This is the curved wall of a centrifugal fan's housing, between two flat cheeks 399 mm apart.

Datum: the fan's axis, seen from the intake.
- The impeller is 520 mm across and turns anticlockwise.
- The outlet faces up, 510 mm above the axis. It is 406 mm wide outside, from 118 left to 288 right.
- Frame members lie 415 mm below the axis.
- An air baffle is held on the left outlet wall by two M8 bolts, 478 mm up and 98 mm to each side of mid-width.
- A stay that steadies the housing is held on the right wall by three M8 bolts, 472 mm up, at 22, 57 and 92 mm from the drive-side cheek.
- Rain and spray enter and must run out.
- 150 a year.

The air gap has to grow round the impeller as it collects flow. From 23 mm at the tongue it opens to about 75 at the left, 115 below and 185 at the right; the wall then leans back in to the outlet. The lowest point is 377 mm below the axis, clear of the frame.

Six arcs joined by short straights give that shape, so a plate roll can form it from one strip of 2 mm S235, 399 mm wide. The cheeks, welded on along both edges, hold the curve true. The tongue is a 50 mm radius, not a folded edge.

The baffle's holes are 9 mm; the stay's are 10.5 mm, to seat weld nuts. An 8 mm drain sits at the lowest point, 30 mm from the drive side, drilled after welding.

The model, in FreeCAD:

```python
"""Wrapper."""

import math
import FreeCAD as App
import Part
from FreeCAD import Vector

FAN_Z, SCROLL_X, SCROLL_W, CHEEK_T, DRIVE_CHEEK_T, WRAPPER_T = 550, -60, 406, 3, 4, 2
CHEEK_X = (SCROLL_X - SCROLL_W, SCROLL_X - CHEEK_T)
INNER_X = CHEEK_X[0] + DRIVE_CHEEK_T
OUTLET_Y = 85
OUTLET_Z = 1060
VOLUTE = [(55, 200, 20), (65, 50, -91), (5, 327, 169), (5, 522, 37), (5, 388, 90), (None, 150, -45)]
INNER_W = SCROLL_W - CHEEK_T - DRIVE_CHEEK_T
BAFFLE_Z, BAFFLE_HOLES = 1020, 196
DRAIN_D, DRAIN_AT = 8, 30
NECK_Y = OUTLET_Y + SCROLL_W / 2
NECK_BOLTS = [(x, 1022) for x in (-440, -405, -370)]
Y = Vector(0, 1, 0)
Z = Vector(0, 0, 1)
SIDES = (-1, 1)


def polar(radius, angle):
    return Vector(radius * math.cos(math.radians(angle)), radius * math.sin(math.radians(angle)), 0)


def rod(diameter, start, end):
    """A cylinder between two points."""
    return Part.makeCylinder(diameter / 2, (end - start).Length, start, end - start)


def volute(inset):
    """The wrapper's line from the near lip of the outlet round to the far one, inset from its outer face."""
    place, heading, edges = Vector(OUTLET_Y - SCROLL_W / 2, OUTLET_Z - FAN_Z, 0), -90, []
    left = lambda angle: polar(1, angle + 90)
    for straight, radius, angle in VOLUTE:
        reach = radius if angle > 0 else -radius
        if straight is None:
            straight = (OUTLET_Y + SCROLL_W / 2 - place.x - ((left(heading) - left(heading + angle)) * reach).x) / math.cos(math.radians(heading))
        start = place + polar(straight, heading)
        centre = start + left(heading) * reach
        edges.append(Part.LineSegment(place + left(heading) * inset, start + left(heading) * inset).toShape())
        edges.append(Part.Arc(*[centre - left(heading + angle * k / 2) * (reach - inset) for k in range(3)]).toShape())
        heading += angle
        place = centre - left(heading) * reach
    end = Vector(place.x - inset, OUTLET_Z - FAN_Z, 0)
    return [*edges, Part.LineSegment(place + left(heading) * inset, end).toShape()]


def scroll_drain():
    """The lowest point of the wrapper, where rain and spray run out."""
    belly = min(volute(0), key=lambda edge: edge.BoundBox.YMin)
    return belly.Curve.Center - Y * belly.Curve.Radius + Z * DRAIN_AT


outer, inner = volute(0), volute(WRAPPER_T)
width, lip = INNER_W, OUTLET_Y - SCROLL_W / 2
top = OUTLET_Z - FAN_Z
far_end = Part.makeLine(Vector(NECK_Y, top, 0), Vector(NECK_Y - WRAPPER_T, top, 0))
near_end = Part.makeLine(Vector(lip + WRAPPER_T, top, 0), Vector(lip, top, 0))
section = Part.Face(Part.Wire([*outer, far_end, *reversed(inner), near_end]))
wrapper = section.extrude(Z * width)

holes = []
for side in SIDES:
    z = (width + side * BAFFLE_HOLES) / 2
    holes.append(rod(9, Vector(lip - 1, BAFFLE_Z + 8 - FAN_Z, z), Vector(lip + 4, BAFFLE_Z + 8 - FAN_Z, z)))
for x, z in NECK_BOLTS:
    holes.append(rod(10.5, Vector(NECK_Y + 1, z - FAN_Z, x - INNER_X), Vector(NECK_Y - 4, z - FAN_Z, x - INNER_X)))
holes.append(rod(DRAIN_D, scroll_drain() - Y, scroll_drain() + Y * (2 * WRAPPER_T)))

result = wrapper.cut(holes)
Part.show(result)
```
